We need the shallow lid under a servo's aluminium case, splash-proof, 50,000 a year. Datum: centre of the plan, joint at z = 0, with the lid below it.

The case is 40.2 × 20.2 mm and has a recess 38 × 18 mm, 1.3 mm deep, to centre the lid. From x = -19 to -0.5 the recess is 4.7 mm deep, for the circuit board. A rubber ring just outside the recess needs a flat rim. Four 2 mm screws pass up at (±17.8, ±7.8); their heads are 3.7 mm across and 1.45 mm high, each with an O-ring of 0.4 mm cord. The motor's can, 17 mm across and centred at x = 9.75, reaches down to z = -2.3. The motor's tags reach z = -3.6 near x = 9.75. A circuit board, from x = -18.8 to -0.7 and 17.6 mm wide, has its underside at z = 3.7; the lid must keep it from dropping without being held open by it.

The lead leaves at the -x end through a rubber boot: foot 6.3 × 3.6 mm outside, neck 5.0 × 2.6 mm and 1.25 mm long, then a flange 7.2 × 4.0 × 1.2 mm inside. A push on the lead mustn't drive the boot in. There is 9 mm of room below the joint.

The motor's tags set the depth. Below them I leave 0.3 mm and a 1.4 mm floor, so the lid is 5.3 mm deep. It is moulded in PA6-GF30, parted at the rim, with 1° of draft on walls 1.4 mm thick.

Four corner pilots, 1 mm high and 37.9 × 17.9 mm over all, centre it in the recess with 0.05 mm a side. Four posts rise to 0.15 mm below the board. They trap it, and a slightly thick board still can't hold the lid off its seal.

The screw heads sit in recesses open to the corners, 1.15 mm deep, so they stand 0.3 mm proud. Under each, a gland 0.32 mm deep squeezes the 0.4 mm O-ring by a fifth.

The boot's notch is 4.7 × 2.3 mm, 0.3 mm less than the neck each way, so it grips. A 1.2 mm wall behind the flange stops the boot from being pushed in. It leaves a slot about 1.1 mm wide, which nips the 1.2 mm flange by about 0.1 mm. The notch runs on through that wall for the lead.

The model, in FreeCAD:

```python
"""Bottom cover. Its underside is at z = 0 here, so the joint is at z = 5.3."""

import math

import FreeCAD as App
import Part
from FreeCAD import Vector

BOTTOM_TOP = 5.3
DRAFT = 0.6
SCREW_X, SCREW_Y = 17.8, 7.8
CORNERS = [(sx * SCREW_X, sy * SCREW_Y) for sx in (-1, 1) for sy in (-1, 1)]
INSIDE_R = 0.35
EDGE_R = 0.35
SEAT_L, SEAT_W, SEAT_R, SEAT_PLAY = 38.0, 18.0, 1.3, 0.1
CASE_L = 40.2
CASE_W = 20.2
CASE_R = 1.4
CHANNEL_D = 2.2
FLOOR_T, BOTTOM_WALL, BOTTOM_DRAFT = 1.4, 1.4, 1.0
HEAD_SEAT, HEAD_RECESS_R, HEAD_WALL = 1.15, 1.9, 0.65
HEAD_GLAND_D, HEAD_GLAND_DEPTH = 3.0, 0.32
PILOT_H, PILOT_R, POST_XS, POST_T, POST_REACH = 1.0, 2.4, (-13.0, -3.4), 1.2, 1.7
POST_GAP = 0.15  # a thick board can't hold the cover off its seal
BACKSTOP_GAP, BACKSTOP_T = 0.05, 1.2  # a wall behind the boot's flange, so that the boot can't be pushed in
BOOT_NOTCH = (4.7, 2.3)
BOOT_FLANGE_T = 1.2
BOOT_SQUEEZE = 0.3
BOOT_NECK_L = BOTTOM_WALL - BOOT_SQUEEZE / 2  # foot and flange grip the wall between them
BOARD_Z = 9.0

UP = Vector(0, 0, 1)
SIDES = [Vector(1, 0, 0), Vector(0, 1, 0), Vector(-1, 0, 0), Vector(0, -1, 0)]


def arc_centres(length, width, radius, z, x=0, y=0):
    """Centres of a rounded rectangle's corners, counterclockwise from +x +y."""
    dx, dy = length / 2 - radius, width / 2 - radius
    return [Vector(x + sx * dx, y + sy * dy, z) for sx, sy in ((1, 1), (-1, 1), (-1, -1), (1, -1))]


def rounded(length, width, radius, z, x=0, y=0):
    centres = arc_centres(length, width, radius, z, x, y)
    edges = []
    for i in range(4):
        side = SIDES[(i + 1) % 4] * radius
        edges.append(Part.makeCircle(radius, centres[i], UP, 90 * i, 90 * i + 90))
        edges.append(Part.makeLine(centres[i] + side, centres[(i + 1) % 4] + side))
    return Part.Face(Part.Wire(edges))


def tapered(length, width, radius, z, height, angle, x=0, y=0):
    """A rounded rectangle raised (or sunk) by height; its walls lean in by angle, or out if that is negative."""
    lean = abs(height) * math.tan(math.radians(angle))
    rise = Vector(0, 0, height)
    centres = arc_centres(length, width, radius, z, x, y)
    faces = [
        rounded(length, width, radius, z, x, y),
        rounded(length - 2 * lean, width - 2 * lean, radius - lean, z + height, x, y),
    ]
    for i in range(4):
        here, after = centres[i], centres[(i + 1) % 4]
        # Rounded corner
        side = SIDES[i]
        line = Part.makeLine(here + side * radius, here + side * (radius - lean) + rise)
        faces.append(line.revolve(here, UP, 90))
        # Flat wall up to the next corner
        near = SIDES[(i + 1) % 4] * radius
        far = SIDES[(i + 1) % 4] * (radius - lean) + rise
        faces.append(Part.Face(Part.makePolygon([here + near, after + near, after + far, here + far, here + near])))
    skin = Part.makeCompound(faces)
    skin.sewShape()
    shell = skin.Shells[0]
    if shell.Volume < 0:
        shell.reverse()
    return Part.makeSolid(shell)


def discs(diameter, z, places, height):
    return [Part.makeCylinder(diameter / 2, height, Vector(x, y, z)) for x, y in places]


def corner_cuts(radius, z, height, angle=0):
    """Four cuts that wrap the case screws and open toward the corners."""
    size = 8
    reach = size / 2 - radius
    return [
        tapered(size, size, radius, z, height, angle, sx * (SCREW_X + reach), sy * (SCREW_Y + reach))
        for sx in (-1, 1)
        for sy in (-1, 1)
    ]


def edges_at(shape, z):
    return [e for e in shape.Edges if abs(e.CenterOfMass.z - z) < 1e-3]


def boot_notch():
    width, height = BOOT_NOTCH
    x = -CASE_L / 2
    top = width / 2
    bottom = top - height / math.tan(math.radians(88))
    points = [
        Vector(x, -top, BOTTOM_TOP),
        Vector(x, top, BOTTOM_TOP),
        Vector(x, bottom, BOTTOM_TOP - height),
        Vector(x, -bottom, BOTTOM_TOP - height),
    ]
    profile = Part.Face(Part.makePolygon(points + points[:1]))
    return profile.extrude(Vector(BOOT_NECK_L + BOOT_FLANGE_T + 2 * BACKSTOP_T, 0, 0))


def make_bottom_cover():
    depth = BOTTOM_TOP - FLOOR_T
    room = tapered(CASE_L - 2 * BOTTOM_WALL, CASE_W - 2 * BOTTOM_WALL, 1, BOTTOM_TOP, -depth, BOTTOM_DRAFT)
    room = room.cut(corner_cuts(HEAD_RECESS_R + HEAD_WALL, BOTTOM_TOP, -depth, -DRAFT)).removeSplitter()
    room = room.makeFillet(INSIDE_R, edges_at(room, FLOOR_T))

    # Pilots that centre the cover in the middle case, inside the seal
    seat = rounded(SEAT_L - SEAT_PLAY, SEAT_W - SEAT_PLAY, SEAT_R, BOTTOM_TOP).extrude(Vector(0, 0, PILOT_H))
    seat = seat.makeChamfer(0.3, edges_at(seat, BOTTOM_TOP + PILOT_H))
    outer = corner_cuts(PILOT_R, BOTTOM_TOP, PILOT_H)
    inner = corner_cuts(CHANNEL_D / 2, BOTTOM_TOP, PILOT_H)
    pilots = [seat.common(o).cut(i) for o, i in zip(outer, inner)]

    cover = tapered(CASE_L, CASE_W, CASE_R, BOTTOM_TOP, -BOTTOM_TOP, BOTTOM_DRAFT)
    cover = cover.makeFillet(EDGE_R, edges_at(cover, 0))
    cover = cover.cut(corner_cuts(HEAD_RECESS_R, HEAD_SEAT, -HEAD_SEAT, -2))
    cover = cover.cut(room)
    cover = cover.fuse(pilots).removeSplitter()

    # Posts that trap the board
    posts = []
    for x in POST_XS:
        for side in (-1, 1):
            y = side * (SEAT_W - SEAT_PLAY - POST_REACH) / 2
            posts.append(tapered(POST_T, POST_REACH, 0.3, FLOOR_T, BOARD_Z - POST_GAP - FLOOR_T, DRAFT, x, y))
    cover = cover.fuse(posts).removeSplitter()

    # The wall behind the boot's flange runs from one corner block to the other
    backstop_x = -CASE_L / 2 + BOOT_NECK_L + BOOT_FLANGE_T + BACKSTOP_GAP + BACKSTOP_T / 2
    backstop = tapered(BACKSTOP_T, 2 * SCREW_Y - CHANNEL_D, 0.3, FLOOR_T, depth, DRAFT, backstop_x)
    cover = cover.fuse(backstop).removeSplitter()

    cover = cover.cut(discs(CHANNEL_D, HEAD_SEAT, CORNERS, BOTTOM_TOP - HEAD_SEAT))
    cover = cover.cut(discs(HEAD_GLAND_D, HEAD_SEAT, CORNERS, HEAD_GLAND_DEPTH))
    cover = cover.cut(boot_notch())
    return cover.removeSplitter()


result = make_bottom_cover()
Part.show(result)
```
